Two booms hang under each aircraft's wing, 300 a year. Each carries two lift motors and the tail. Positions are along the boom from midway between the motors, forward positive.

- Wing above: M5 bolts at 104, 84, -56 and -110, driven from inside; a 40 x 12 x 3 mm aluminium strip, bonded inside the crown, lies under the head at -110; cable plugs need a 42 x 23 mm opening at -21.
- Motors at ±586, in round cups of 77 mm whose floors lie 17.5 mm above the boom's axis. Four M4 on a 32 mm circle hold the rear one from below, through a 90 mm long aluminium bridge that is bonded between the boom's walls under the cup.
- Speed controllers, 70 x 30 x 16 mm, at ±426, fitted from below under lids with two M3 each, 64 mm either side.
- Nose and tail plug in at 566 and -855, each held by two M4 from below, 14 and 38 mm from the end.

Each motor lifts up to 108 N. The tail loads the boom with 78 N at -940. Height is limited to 75 mm. It works in rain and sun.

Both ends need a socket and the whole length carries cables, so a hollow section of constant shape fits. An extrusion in 6063-T6 is straight, thin-walled and easily routed, and 300 lengths of 1,421 mm a year justify a die.

The 30 mm controllers and their cables set the size: 48 x 64 mm with 18 mm corners and a 1.2 mm wall. The crown keeps a flat strip for the bolts.

The weakest section is at the rear motor's cut-out, where the upper part is gone: 78 N × 0.39 m = 30 N m on about 1,300 mm³ gives 23 MPa, far below yield. The highest stress is at the rearmost wing bolt, when the rear motor's lift adds to an upward load from the tail: 78 N × 0.83 m + 108 N × 0.476 m = 116 N m on about 3,000 mm³ gives 39 MPa, still far below yield. When the tail presses down, it pulls this bolt with up to 78 N × 1.034 m / 0.204 m = 395 N, reckoned about the front bolts; the bonded strip spreads that along the thin crown and must not be left out.

The bolt heads sit inside, so each 5.5 mm hole in the crown has an 11 mm hole opposite, which passes screw, washer and key. The rear motor's screws get 8 mm holes. These edges are chamfered 0.4 mm. Openings of 110 x 32 mm in the underside take the controllers.

The part in CadQuery (millimetres):

```python
"""Boom."""

import math
import cadquery as cq

EDGE_BREAK = 0.4  # chamfer on the open cut edges of metal pieces that are too long to tumble
CLEAR = {3: 3.4, 4: 4.5, 5: 5.5, 6: 6.6}
BOOM_BOLTS = {104: 25, 84: 25, -56: 16, -110: 16}  # x: length
BOOM_W, BOOM_H, BOOM_R, BOOM_WALL = 48, 64, 18, 1.2
ROTOR_X, BOOM_END, NOSE_SEAM = 586, -855, -20
BOOM_X = (BOOM_END, ROTOR_X + NOSE_SEAM)
SPIGOT_SCREWS = (14, 38)
BOOM_CABLE_X, PLUG_SLOT, ACCESS_D = -21, (42, 23, 5), {4: 8, 5: 11}  # the looms of wing and boom meet in the slot: length, width, corner
CUP_D = 77
CUP_T = 1.52
CUP_TOP = 45
CUP_R = 7.94
MOTOR_Z = 19
MOTOR_PCD = 32
CUP_Z = MOTOR_Z - CUP_T
MOTOR_HOLES = [(MOTOR_PCD / 2 * math.cos(math.radians(a)), MOTOR_PCD / 2 * math.sin(math.radians(a))) for a in (45, 135, 225, 315)]
ESC_X = 160
ESC_OPENING = (110, 32, 6)
ESC_SCREWS = (64, -64)
CLINCH_HOLE = 4.2
SIDES = (1, -1)


def key_holes():
    """(x, y, diameter): the key's ways through the underside to the wing's bolts and the rear motor's screws."""
    return [*((x, 0, ACCESS_D[5]) for x in BOOM_BOLTS), *((x - ROTOR_X, y, ACCESS_D[4]) for x, y in MOTOR_HOLES)]


def boom_crown(y):
    """Half the section's height at y."""
    return BOOM_H / 2 - BOOM_R + math.sqrt(BOOM_R ** 2 - max(abs(y) + BOOM_R - BOOM_W / 2, 0) ** 2)


def boom_holes():
    """(x, y, top 1 or bottom -1, diameter): the wing's bolts, the key holes, the screws of nose and tail, and the lids' nuts."""
    return [*((x, 0, 1, CLEAR[5]) for x in BOOM_BOLTS), *((x, y, -1, d) for x, y, d in key_holes()),
            *((x + way * along, 0, -1, CLEAR[4]) for x, way in zip(BOOM_X, SIDES) for along in SPIGOT_SCREWS),
            *((end * (ROTOR_X - ESC_X) + x, 0, -1, CLINCH_HOLE) for end in SIDES for x in ESC_SCREWS)]


def rounded_cut(points, size, depth):
    """Rounded rectangles of size (length, width, corner) at points, from the boom's middle to depth."""
    length, width, corner = size
    return cq.Workplane("XY").pushPoints(points).rect(length, width).extrude(depth).edges("|Z").fillet(corner)


def cup_body():
    return (
        cq.Workplane("XY", origin=(0, 0, CUP_Z))
        .circle(CUP_D / 2)
        .extrude(CUP_TOP - CUP_Z)
        .edges("<Z")
        .fillet(CUP_R)
    )


def boom_bar(inset=0.0):
    return (
        cq.Workplane("YZ", origin=(BOOM_END, 0, 0))
        .rect(BOOM_W - 2 * inset, BOOM_H - 2 * inset)
        .extrude(BOOM_X[1] - BOOM_END)
        .edges("|X")
        .fillet(BOOM_R - inset)
    )


def on_key_hole(edge):
    """Whether the edge is the outer rim of a key hole in the underside."""
    x, y, z = edge.positionAt(0.5).toTuple()
    return abs(z + boom_crown(y)) < 0.01 and any(
        abs(math.dist((x, y), (hole_x, hole_y)) - d / 2) < 0.01 for hole_x, hole_y, d in key_holes()
    )


seat = cup_body()
boom = boom_bar().cut(boom_bar(BOOM_WALL))
for x in (ROTOR_X, -ROTOR_X):
    boom = boom.cut(seat.translate((x, 0, 0)))
boom = boom.cut(rounded_cut([(ROTOR_X - ESC_X, 0), (ESC_X - ROTOR_X, 0)], ESC_OPENING, -BOOM_H))
boom = boom.cut(rounded_cut([(BOOM_CABLE_X, 0)], PLUG_SLOT, BOOM_H))
for x, y, side, d in boom_holes():
    boom = boom.cut(cq.Workplane("XY", origin=(x, y, 0)).circle(d / 2).extrude(side * BOOM_H))

result = boom.edges().filter(on_key_hole).chamfer(EDGE_BREAK)
```
